- Base plate of an indoor robot vehicle, 40 a year. Datum: centre; x across, y rearward, mm.
- Posts above, M10: (±130,±280), (±125,0). They carry about 130 kg.
- Welded below: a trough 298 × 340; lug tabs 30 × 10 at (0,−314.25) and 30 × 20 at (0,−209.75), the front one pushed up with 2,120 N.
- A beam on the lugs strikes the side edges at x ±228.
- Wheels Ø200 × 45 at (±222.5,0), centres 72 below, rising 9.
- Scanner heads Ø72: (238,−348), (−238,348); M5 posts 46 inward, 18 apart.
- Screws from below: covers M5 (±80,±325), (±130,±325), (±215,±120), (±215,±180). From above, into the brake that hangs below: M6 (146,−193), (194,−193).
- Threads: boxes M4 (±160,−177), (±160,−33), (160,38), (160,172), (−160,48), (−160,162); battery M5 (±82,−45), (±108.5,242), (±74,288); board M3 (±79,−302), (±79,−238); eleven cable brackets M3.
- Cable grommets Ø32: (122,−205), (−62,−205).

Nearly everything here is a hole in one plane, so I make a single laser-cut plate, 456 × 672 mm, then drill and tap the threads: core holes of 2.5 and 3.3 mm, for M3 and M4, are too small to laser through 8 mm.

The front lug sets its thickness. Its 2,120 N acts midway between posts 260 mm apart: 2,120 × 0.26 / 4 = 138 N m. The strip from the front edge to the rear lug's slot, 106 mm wide without the front slot, has a modulus of 106 × 8² / 6 = 1,130 mm³, so 8 mm of S355 sees about 122 MPa.

The width puts the edges at ±228 mm, where the beam needs its stops. At the wheels the plate is notched to 390 mm, 5 mm clear of each tyre. A wheel is 139 mm long at the plate's underside; the 170 mm notch still leaves about 6 mm at the end when the wheel is raised.

Round bites of 76 mm clear the scanner heads by 2 mm. The lug slots have 0.25 mm of play, so a gauge can align the lugs before welding.

The model, in build123d:

```python
"""Chassis."""

from build123d import *

CLEAR = {3: 3.4, 4: 4.5, 5: 5.5, 6: 6.6, 8: 9, 10: 11}
BASE_W = 580
BASE_L = 800
SLOT_DEPTH = 58
SCANNER_AT = (238, -348)
SCANNER_D = 76
CHASSIS, CHASSIS_Z = (456, 672, 8), 172
BAY_Z = CHASSIS_Z + CHASSIS[2]
TRACK = 445
WHEEL_W = 45
BUSH_RIM = 2
ROCKER_BACK = -222
ROCKER_Z = 147
ROCKER_W = 85
LUG_TAB = (30, 7)
FRONT_LUG_T = 10
REAR_LUG_T = 20
LUG_PLAY = 0.25
CALIPER_X = 170
CALIPER = (64, 50, 70)
CALIPER_JAW = 10
CALIPER_FOOT = (14, 22)
CALIPER_HOLES = 48
LOAD_POINTS = (260, 560)
STAYS = 250
BATTERY = (196, 310, 100)
BATTERY_Y = 120
BATTERY_LUG = 24
TRAY_T = 2
DOCK_GAP = 4
POWER_BOARD_HOLES = (158, 64)
POWER_BOARD_Y = -270
EAR, EAR_T = 14, 3  # the mounting ears of bought boxes
BAY_X, BAY_Y = 160, 105
COMPUTER, WHEEL_CONTROLLER, SAFETY_CONTROLLER, ROUTER = (130, 64, 42), (130, 64, 30), (120, 64, 36), (100, 64, 26)
CHASSIS_HOLES, CHASSIS_HOLE_D = {"motors": (122, -205), "cameras": (-62, -205)}, 32
LADDER = (24, 110, 14)
LADDER_T = 1.5
LADDERS = [(-152, 0, 90), (152, 0, -90), (-168, 268, 135), (160, 270, -90), (168, -268, -45), (-105, -218, -45), (90, -212, 45), (-100, -322, 90), (100, -322, -90),
           (40, -125, 0)]
HUNG_LADDER = (-82, -198)  # one hangs under the chassis, and holds the cameras' leads clear of the rocker
DOWN = (Align.CENTER, Align.CENTER, Align.MAX)
FLIP = Rot(180, 0, 0)
X, Y, Z = Vector(1, 0, 0), Vector(0, 1, 0), Vector(0, 0, 1)


def frame(origin, z, x):
    return Plane(origin, x_dir=x, z_dir=z).location


def grid_of(dx, dy, z, down=False):
    return [Pos(x, y, z) * (FLIP if down else Pos()) for x in sorted({-dx / 2, dx / 2}) for y in sorted({-dy / 2, dy / 2})]


def on(place, places):
    return [place * p for p in places]


def drill(places, d, depth):
    with Locations(*places):
        Cylinder(d / 2, depth, align=DOWN, mode=Mode.SUBTRACT)


HALF_W, HALF_L = BASE_W / 2, BASE_L / 2
WAIST_X, WAIST_Y = HALF_W - SLOT_DEPTH, HALF_L - SLOT_DEPTH
TAB_IN = 17
TAB_T = 4
BOTH_ENDS = [Pos(), Rot(0, 0, 180)]
END_TABS = [Pos(x, TAB_IN - WAIST_Y, BAY_Z + TAB_T) for x in (-80, 80)]
SIDE_TABS = [Pos(WAIST_X - TAB_IN, y, BAY_Z + TAB_T) * Rot(0, 0, 90) for y in (-120, 120)]
SCANNER = Pos(*SCANNER_AT, BAY_Z) * Rot(0, 0, 45)
SCANNER_SCREWS = [Pos(x, SCANNER_D / 2 + 8) for x in (-9, 9)]


def corner_tabs(hand):
    return [Pos(hand * 130, TAB_IN - WAIST_Y, BAY_Z + TAB_T), Pos(hand * (WAIST_X - TAB_IN), -180, BAY_Z + TAB_T) * Rot(0, 0, hand * 90)]


BAYS = {"Computer": (COMPUTER, -1, -1), "Wheel controller": (WHEEL_CONTROLLER, 1, -1), "Safety controller": (SAFETY_CONTROLLER, 1, 1), "Router": (ROUTER, -1, 1)}


def bay_place(name):
    return Pos(BAYS[name][1] * BAY_X, BAYS[name][2] * BAY_Y, BAY_Z) * Rot(0, 0, 90)


def ear_places(size):
    return grid_of(size[0] + EAR, size[1] - 40 if size[1] > 100 else 0, EAR_T)


def plan(places):
    return [(p.position.X, p.position.Y) for p in places]


def lifted(points, z, down=False):
    return [Pos(x, y, z) * (FLIP if down else Pos()) for x, y in points]


LADDER_PLACES = [Pos(x, y, BAY_Z) * Rot(0, 0, turn) for x, y, turn in LADDERS] + [frame((*HUNG_LADDER, CHASSIS_Z), -Z, -Y)]
LADDER_HOLES = [(x, LADDER[2] - 5) for x in (-6, 6)]
LADDER_SCREWS = [place * p for place in LADDER_PLACES for p in lifted(LADDER_HOLES, LADDER_T)]
COVER_SCREWS = plan([end * p for end in BOTH_ENDS for p in END_TABS + SIDE_TABS + corner_tabs(-1) + corner_tabs(1)])
TRAY = Pos(0, BATTERY_Y, BAY_Z)
TRAY_HALF, TRAY_FRONT, TRAY_REAR = BATTERY[0] / 2 + 2 * TRAY_T + 0.5, -BATTERY[1] / 2 - DOCK_GAP - TRAY_T, BATTERY[1] / 2 + BATTERY_LUG
TRAY_SCREWS = [(hand * x, y) for hand in (-1, 1) for x, y in ((82, TRAY_FRONT - 4), (TRAY_HALF + 6, 122))]
BATTERY_SCREWS = [(x, TRAY_REAR - 11) for x in (-74, 74)]
ROCKER = Pos(0, ROCKER_BACK, ROCKER_Z)
ROCKER_DROP = CHASSIS_Z - ROCKER_Z
FRONT_LUG, REAR_LUG = (ROCKER * frame((0, y, 0), -Y, X) for y in (-ROCKER_W - BUSH_RIM - LUG_PLAY, BUSH_RIM + LUG_PLAY + REAR_LUG_T))
CALIPER_PLACE = ROCKER * Pos(CALIPER_X, 0)
CALIPER_BACK = CALIPER[1] - CALIPER_JAW
CALIPER_SCREWS = on(Pos(0, CALIPER_BACK - CALIPER_FOOT[1] / 2), grid_of(CALIPER_HOLES, 0, ROCKER_DROP))
CHASSIS_SCREWS = {5: COVER_SCREWS, 6: plan(on(CALIPER_PLACE, CALIPER_SCREWS))}
CHASSIS_THREADS = {3: plan(on(Pos(0, POWER_BOARD_Y), grid_of(*POWER_BOARD_HOLES, 0)) + LADDER_SCREWS),
                   4: plan([bay_place(name) * p for name in BAYS for p in ear_places(BAYS[name][0])]),
                   5: plan(on(TRAY, lifted(TRAY_SCREWS + BATTERY_SCREWS, 0)) + [end * SCANNER * p for end in BOTH_ENDS for p in SCANNER_SCREWS])}
LOAD_POSTS, STAY_POSTS = plan(grid_of(*LOAD_POINTS, 0)), plan(grid_of(STAYS, 0, 0))


def chassis_outline():
    with BuildSketch() as sketch:
        RectangleRounded(*CHASSIS[:2], 12)
        with Locations(*plan(end * SCANNER for end in BOTH_ENDS)):
            Circle(SCANNER_D / 2, mode=Mode.SUBTRACT)
        with GridLocations(TRACK + WHEEL_W, 1, 2, 1):
            RectangleRounded(2 * WHEEL_W + 10, 170, 8, mode=Mode.SUBTRACT)
        with Locations(*CHASSIS_HOLES.values()):
            Circle(CHASSIS_HOLE_D / 2, mode=Mode.SUBTRACT)
        with Locations(*LOAD_POSTS, *STAY_POSTS):
            Circle(CLEAR[10] / 2, mode=Mode.SUBTRACT)
        for lug, t in ((FRONT_LUG, FRONT_LUG_T), (REAR_LUG, REAR_LUG_T)):
            with Locations(*plan([lug * Pos(0, 0, t / 2)])):
                Rectangle(LUG_TAB[0] + LUG_PLAY, t + LUG_PLAY, mode=Mode.SUBTRACT)
    return sketch.sketch


with BuildPart() as chassis:
    extrude(chassis_outline(), amount=CHASSIS[2])
    for d, points in CHASSIS_SCREWS.items():
        drill(lifted(points, CHASSIS[2]), CLEAR[d], CHASSIS[2])
    for d, points in CHASSIS_THREADS.items():
        drill(lifted(points, CHASSIS[2]), d, CHASSIS[2])

result = chassis.part
```
